Design the piece that joins a ball nut to the carriage of a vertical slide. Datums are the screw's axis and the face on which the nut's flange lands; heights count upward from that face.

The nut's body is 24 mm in diameter and 30 mm long. Its flange lies below the datum face and takes four M4 screws on a 32 mm circle, at 45 degrees to the carriage. The carriage's flat back is 16 mm in front of the axis. Its four M4 screws come through 16 mm either side of the axis, at heights 15.5 and 25, and reach 6.5 mm in.

The slide and its rail blocks leave 23 mm on each side of the axis and 17 mm behind. A bearing block can come down to height 34. The screw pushes or pulls with up to 500 N. One per slide, 600 slides a year.

This is a short, stiff block between two bolted faces, so I mill it from 6061 and anodise it. The bore is 24 mm H7 right through and holds the nut over its whole 30 mm. When the nut pulls down, the flange screws carry the thrust, 125 N each at the 500 N peak.

The block is 42 mm wide, 31 mm deep and 30 mm high. It clears the slide by 2 mm behind and on the right, and ends level with the nut. The bore leaves 4 mm of wall at the carriage and 3 mm behind.

The carriage threads lie 16 mm off the axis, which leaves over 3 mm between their holes and the bore. The flange threads are 7.5 mm long and end below the lower carriage screws, so the two sets of holes do not meet.

CAD program (CadQuery, mm):

```python
"""Nut housing."""

import math
import cadquery as cq

PITCH = {3: 0.5, 4: 0.7, 5: 0.8, 6: 1}
LEAD_IN = 0.3
CARRIAGE_Y = 49
CARRIAGE_T = 10
SCREW_Y = 75
NUT_D = 24
NUT_L = 30
NUT_FLATS = 30
NUT_PCD = 32
HOUSING_W = 42
HOUSING_SCREW_Z = (15.5, 25)
BLOCK_SCREW_X = 16


def slope(degrees):
    return math.tan(math.radians(degrees))


def tapped(d, length):
    """A tapped hole with a drill point, from its mouth at the origin up along Z."""
    drill = round(d - PITCH[d], 1) / 2
    depth = length + 3 * PITCH[d]
    return (
        cq.Workplane("XZ")
        .polyline([
            (0, 0),
            (d / 2, 0),
            (d / 2, length),
            (drill, length),
            (drill, depth),
            (0, depth + drill / slope(59)),
        ])
        .close()
        .revolve(360, (0, 0), (0, 1))
        .val()
    )


CARRIAGE_BACK = CARRIAGE_Y + CARRIAGE_T
NUT_SCREW_PITCH = NUT_PCD * math.sin(math.radians(45))
HOUSING_FRONT = CARRIAGE_BACK - SCREW_Y

flange_screw = tapped(4, 7.5)
carriage_screw = tapped(4, 8)

# flange screws
flange_screws = (
    cq.Workplane("XY")
    .rarray(NUT_SCREW_PITCH, NUT_SCREW_PITCH, 2, 2)
    .eachpoint(lambda loc: flange_screw.moved(loc), True)
)

# carriage screws
carriage_screws = (
    cq.Workplane("ZX", origin=(0, HOUSING_FRONT, 0))
    .pushPoints([(z, x) for z in HOUSING_SCREW_Z for x in (-BLOCK_SCREW_X, BLOCK_SCREW_X)])
    .eachpoint(lambda loc: carriage_screw.moved(loc), True)
)

# block with the ball nut's seat
housing = (
    cq.Workplane("XY", origin=(0, HOUSING_FRONT, 0))
    .box(HOUSING_W, NUT_FLATS / 2 - HOUSING_FRONT, NUT_L, centered=(True, False, False))
    .faces(">Z")
    .workplane(origin=(0, 0, NUT_L))
    .hole(NUT_D)
    .edges("%CIRCLE")
    .chamfer(LEAD_IN)
    .cut(flange_screws)
    .cut(carriage_screws)
)

result = housing
```
